This part drives both rear wheels of a light toy car from a belt pulley. Positions are from the car's centre line.

- It turns in two plain plastic holes with a 7.97 mm waist, in frames from 25 to 35 mm on each side.
- Wheel hubs sit from 56 to 61 mm on each side; the wheels' outer faces are at 64.5 mm. The pulley's hub sits from 16 to 24.5 mm on the right.
- All hubs have a cross-shaped bore: 7.65 mm over the tips, slots 2.22 mm wide. They are pushed on by hand, carry the torque and hold by friction.
- A clip grips it from 18 to 24.5 mm on the left.
- Torque up to 55 mNm at 74 rpm. The car weighs 2.5 N; take all of it on this axle.
- The car may be 165 mm wide.
- 20,000 a year, at toy prices.

The hubs settle the section: a cross 7.7 mm over the tips, with ribs 2.2 mm thick. That is 0.05 mm tight on the tips and free on the flanks.

What remains open is the material. Steel in this shape would need drawing or milling. The loads do not ask for it: 1.25 N at a wheel, 29 mm from the frame's middle, bends the cross with about 1.6 MPa, and 55 mNm twists it with about 3 MPa. Acetal carries that easily and runs dry in the plastic holes, with 0.27 mm of play.

The axle is moulded lying down, with the parting through the middle of two ribs. It is fed at half length, where no hub, clip or frame touches it.

It is 146 mm long, so it stands 8.5 mm out of each wheel and stays inside the width allowed. Both ends have a 0.8 mm chamfer that leads the hubs on.

The model, in OpenSCAD:

```openscad
// Rear axle.

$fn = 96;

LEAD_IN = 0.4;
AXLE_D = 7.7;
AXLE_RIB = 2.2;
REAR_AXLE_L = 146;
eps = 0.01;

// A round body about Z, from [radius, z] corners.
module turned(profile) {
    rotate_extrude() polygon(profile);
}

// Section of the kit's cross axle, or of a bore that takes it.
module cross(d = AXLE_D, rib = AXLE_RIB) {
    intersection() {
        union() {
            square([2 * AXLE_D, rib], center = true);
            square([rib, 2 * AXLE_D], center = true);
        }
        circle(d = d);
    }
}

length = REAR_AXLE_L;

end = length / 2;
r = AXLE_D / 2;

difference() {
    linear_extrude(length, center = true) cross();
    for (way = [-1, 1])
        turned([
            [r - 2 * LEAD_IN - eps, way * (end + eps)],
            [r + LEAD_IN, way * (end + eps)],
            [r + LEAD_IN, way * (end - 3 * LEAD_IN)]
        ]);
}
```
